This housing holds a motor and gearhead (30 mm across), a coupling and a screw bearing in one line, and swings on two side pivots behind the shin of a powered prosthesis; 25 are built a year. Measured down from the pivot axis, the gearhead's face sits at 46 mm (18.5 mm pilot, four M2.5 screws on a 25 mm circle), a 20 mm coupling collar is centred at 53.3 mm with a clamp screw reached from behind, 6.8 mm off centre, and a bearing cup 31.96 mm across (0.3 mm chamfer) starts at 58 mm and is held from below by an M33 × 1 gland. The pivots run in 12 mm bushes, 7 mm long with their 1 mm inner flange and rounded to 1.3 mm at the inner mouth, whose inner faces are 35 mm apart, each pivot's end takes a washer on an M4 × 6 screw, the frame leaves a 37 mm gap round the body, and the ball screw pulls down with up to 5.7 kN and pushes up with 3.6 kN while the motor must shed its heat.

Motor, gearhead and bearing must share one axis, so the body is turned and bored from 7075-T6, with a collar at its waist from which the pivots are milled. It is 33 mm across round the motor, with a 1.5 mm wall that passes heat from the paste-filled gap, and 36 mm below, inside the 37 mm frame.

The upward push lands on a step between the 32 and 30 mm bores: 3.6 kN on the 65 mm² inside the cup's chamfer, or 55 MPa. The downward pull goes into the gland's thread. The 4 mm bulkhead therefore carries only the gearmotor.

Each 11.96 mm pivot sees 2.85 kN at 4.1 mm from its root, the middle of the bush without its flange: nominally 70 MPa. A 1 mm fillet eases the corner, but the wall behind it is thin and raises the local stress to about 285 MPa, so fatigue is to be tested. Threaded side holes admit the heat paste, a screw that keeps the cup from turning, and the key for the coupling.

The part in CadQuery (millimetres):

```python
"""Actuator housing."""

from math import cos, radians, sin, sqrt
import cadquery as cq

PITCH = {2: 0.4, 2.5: 0.45, 3: 0.5, 4: 0.7, 5: 0.8, 6: 1}
CLEAR = {2: 2.4, 2.5: 2.9, 3: 3.4, 4: 4.5, 5: 5.5, 6: 6.6}
RUN = 0.04  # play of a shaft in its bush
END_PLAY = 0.1
LEAD_IN = 0.4
EDGE = 0.5  # chamfer on turned ends
DRILL_POINT = 0.3  # height of a 118 degree point, in diameters
TRUNNION_D = 12
BUSH_WALL = 1
GLAND_T = 6
GLAND_THREAD = 7
LUG_HALF = 18.5
BRACKET_T = 6
HOUSING_TOP = 30
HOUSING_BELLY = -46
HOUSING_D = 33
HOUSING_LOW_D = 36
YOKE_HALF, YOKE_LONG, YOKE_H, YOKE_R = LUG_HALF - BUSH_WALL - END_PLAY, 33.6, 20, 3
ROOT_R = 1  # fillet at a trunnion's root: 125 MPa there at a level step, 165 at a screw pull of 3.3 kN, and so about 285 at 5.7 kN
MOTOR_D = 30
MOTOR_PLAY = 0.05
GEAR_FACE, BULKHEAD_T, GEAR_PILOT, GEAR_PCD, GEAR_SUNK = -46, 4, 18.5, 25, (4.7, 2.7)
COUPLING_T = 6
COUPLING_ROOM, COUPLING_ROOM_D, COUPLING_GAP = 10.5, 30, 0.3  # between bulkhead and bearing
COUPLING_SCREW_Y = 6.8
ACCESS_THREAD = 6
BEARING_W = 14
CUP_SEAT = 32
CUP_LIP = 2.5
PULL_GLAND_D = 33
PULL_GAP = 0.3
CUP_SCREW_S = -69.5
CUP_SCREW_BEARING = -65
GREASE_S = 19
GREASE_BEARING = -75

BRACKET_OUT = LUG_HALF + BRACKET_T
BULKHEAD = GEAR_FACE - BULKHEAD_T
COUPLING_S = BULKHEAD - COUPLING_GAP - COUPLING_T / 2
BEARING_TOP = BULKHEAD - COUPLING_ROOM
BEARING_LOW, CUP_TOP = BEARING_TOP - BEARING_W, BEARING_TOP + CUP_LIP
HOUSING_END = BEARING_LOW - GLAND_T + PULL_GAP
UP = (0, 0, 1)
FORE = (1, 0, 0)


def turned(profile):
    """Revolves corners (radius, z) about Z."""
    return cq.Workplane("XZ").polyline(profile).close().revolve(360, (0, 0), (0, 1))


MOTOR_BORE = MOTOR_D + MOTOR_PLAY
HOUSING_OUTSIDE = [(HOUSING_D / 2 - EDGE, HOUSING_TOP), (HOUSING_D / 2, HOUSING_TOP - EDGE), (HOUSING_D / 2, HOUSING_BELLY), (HOUSING_LOW_D / 2, HOUSING_BELLY), (HOUSING_LOW_D / 2, HOUSING_END)]
HOUSING_LOWER_BORE = [(PULL_GLAND_D / 2, HOUSING_END), (PULL_GLAND_D / 2, HOUSING_END + GLAND_THREAD), (CUP_SEAT / 2, HOUSING_END + GLAND_THREAD), (CUP_SEAT / 2, CUP_TOP),
                      (COUPLING_ROOM_D / 2, CUP_TOP), (COUPLING_ROOM_D / 2, BULKHEAD), (GEAR_PILOT / 2, BULKHEAD)]
HOUSING_UPPER_BORE = [(GEAR_PILOT / 2, GEAR_FACE), (MOTOR_BORE / 2, GEAR_FACE), (MOTOR_BORE / 2, HOUSING_TOP - LEAD_IN), (MOTOR_BORE / 2 + LEAD_IN, HOUSING_TOP)]
STUB_D, STUB_END = TRUNNION_D - RUN, BRACKET_OUT + END_PLAY
STUB_THREAD, STUB_THREAD_DEPTH = 4, 6.1
STUB_PILOT = STUB_THREAD - PITCH[STUB_THREAD]
STUB_PILOT_DEPTH = STUB_THREAD_DEPTH + 2 * PITCH[STUB_THREAD]


def radial(d, s, bearing):
    """A workplane at a hole's mouth on diameter d, facing in."""
    x, y = cos(radians(bearing)), sin(radians(bearing))
    return cq.Workplane(cq.Plane(origin=(x * d / 2, y * d / 2, s), xDir=UP, normal=(-x, -y, 0)))


# trunnions
root_mid = ROOT_R * (1 - sqrt(0.5))
trunnion = (
    cq.Workplane("XY")
    .moveTo(0, YOKE_HALF)
    .lineTo(STUB_D / 2 + ROOT_R, YOKE_HALF)
    .threePointArc((STUB_D / 2 + root_mid, YOKE_HALF + root_mid), (STUB_D / 2, YOKE_HALF + ROOT_R))
    .lineTo(STUB_D / 2, STUB_END - LEAD_IN)
    .lineTo(STUB_D / 2 - LEAD_IN, STUB_END)
    .lineTo(0, STUB_END)
    .close()
    .revolve(360, (0, 0), (0, 1))
)
trunnion_hole = (
    cq.Workplane("XY")
    .polyline([
        (0, STUB_END),
        (STUB_THREAD / 2, STUB_END),
        (STUB_THREAD / 2, STUB_END - STUB_THREAD_DEPTH),
        (STUB_PILOT / 2, STUB_END - STUB_THREAD_DEPTH),
        (STUB_PILOT / 2, STUB_END - STUB_PILOT_DEPTH),
        (0, STUB_END - STUB_PILOT_DEPTH - DRILL_POINT * STUB_PILOT),
    ])
    .close()
    .revolve(360, (0, 0), (0, 1))
)

cup_screw_hole = radial(HOUSING_LOW_D, CUP_SCREW_S, CUP_SCREW_BEARING).circle(2 / 2).extrude((HOUSING_LOW_D - CUP_SEAT) / 2 + END_PLAY)
grease_hole = radial(HOUSING_D, GREASE_S, GREASE_BEARING).circle(2 / 2).extrude((HOUSING_D - MOTOR_BORE) / 2 + END_PLAY)
access_hole = (
    cq.Workplane(cq.Plane(origin=(-HOUSING_LOW_D / 2, COUPLING_SCREW_Y, COUPLING_S), xDir=UP, normal=FORE))
    .circle(ACCESS_THREAD / 2)
    .extrude(7)
)

housing = (
    cq.Workplane("XY")
    .box(YOKE_LONG, 2 * YOKE_HALF, YOKE_H)
    .edges("|Z")
    .fillet(YOKE_R)
    .union(trunnion)
    .union(trunnion.mirror("XZ"))
    .union(turned(HOUSING_OUTSIDE + [(0, HOUSING_END), (0, HOUSING_TOP)]))
    .cut(turned(HOUSING_LOWER_BORE + HOUSING_UPPER_BORE + [(0, HOUSING_TOP), (0, HOUSING_END)]))
)

# gear screws, sunk from below the bulkhead
gear_screws = (
    cq.Workplane("XY", origin=(0, 0, BULKHEAD))
    .polarArray(GEAR_PCD / 2, 45, 360, 4)
    .circle(CLEAR[2.5] / 2)
    .extrude(BULKHEAD_T)
)
gear_heads = (
    cq.Workplane("XY", origin=(0, 0, BULKHEAD))
    .polarArray(GEAR_PCD / 2, 45, 360, 4)
    .circle(GEAR_SUNK[0] / 2)
    .extrude(GEAR_SUNK[1])
)

housing = (
    housing.cut(gear_heads)
    .cut(gear_screws)
    .cut(trunnion_hole)
    .cut(trunnion_hole.mirror("XZ"))
    .cut(cup_screw_hole)
    .cut(grease_hole)
    .cut(access_hole)
)

result = housing
```
